A robot arm stands on a steel tube column, and this piece joins the tube's lower end to the base plate. From the plate's seat upward: the plate has a Ø169 recess, 2 mm deep, and six Ø9 holes on a Ø106 circle, whose M8 screws come from below and reach 18 mm past the seat. The tube is Ø139.7 with a 4 mm wall, of S235, bored to Ø134 for 16 mm at its end. A 3.4 mm cable rises near the axis. The joint bears 220 N m of tilt from any side, and must leave the column square to the plate. Fifty a year.

The tube is weldable steel, so the foot is too: S235, turned in one piece. A plug of Ø133.9 and 14 mm length enters the tube's bore with 0.05 mm all round and centres it. The tube's end rests on an 11 mm flange of Ø168, which leaves a ledge outside for the weld.

Welding pulls the flange out of true. So the lower face keeps 1 mm of stock, and is faced and drilled only when the column is welded.

Six M8 threads go through the full 25 mm, which gives the screws all their 18 mm. At 220 N m the most loaded one sees 220 / (3 × 0.053) = 1.4 kN, little for an M8. The 80 mm bore passes the cable and still leaves 9 mm of steel beside each thread.

CAD program (CadQuery, mm):

```python
"""Column foot."""

import math
import cadquery as cq

LEAD = 0.5


def polar(r, angle):
    return r * math.cos(math.radians(angle)), r * math.sin(math.radians(angle))


def circle_of(r, angles):
    return [polar(r, a) for a in angles]


TUBE_SEAT = (134, 16)  # bored in both ends, wider than any bore that the standard allows
PLUG_R = TUBE_SEAT[0] / 2 - 0.05
FOOT_R, FOOT_H, FOOT_PLUG, FOOT_BORE = 84, 11, 25, 80
FOOT_BOLTS = circle_of(53, range(0, 360, 60))

plug = (
    cq.Workplane("XY")
    .circle(PLUG_R)
    .extrude(FOOT_PLUG)
    .faces(">Z")
    .edges()
    .chamfer(1)
)

foot = (
    cq.Workplane("XY")
    .circle(FOOT_R)
    .extrude(FOOT_H)
    .faces(">Z")
    .edges()
    .fillet(7)
    .faces("<Z")
    .edges()
    .chamfer(LEAD)
    .union(plug)
    .faces(">Z")
    .workplane(origin=(0, 0, 0))
    .hole(FOOT_BORE)
    .faces("<Z or >Z")
    .edges(cq.selectors.RadiusNthSelector(0))
    .chamfer(1)
    .faces(">Z")
    .workplane(origin=(0, 0, 0))
    .pushPoints(FOOT_BOLTS)
    .hole(8)
)

result = foot
```
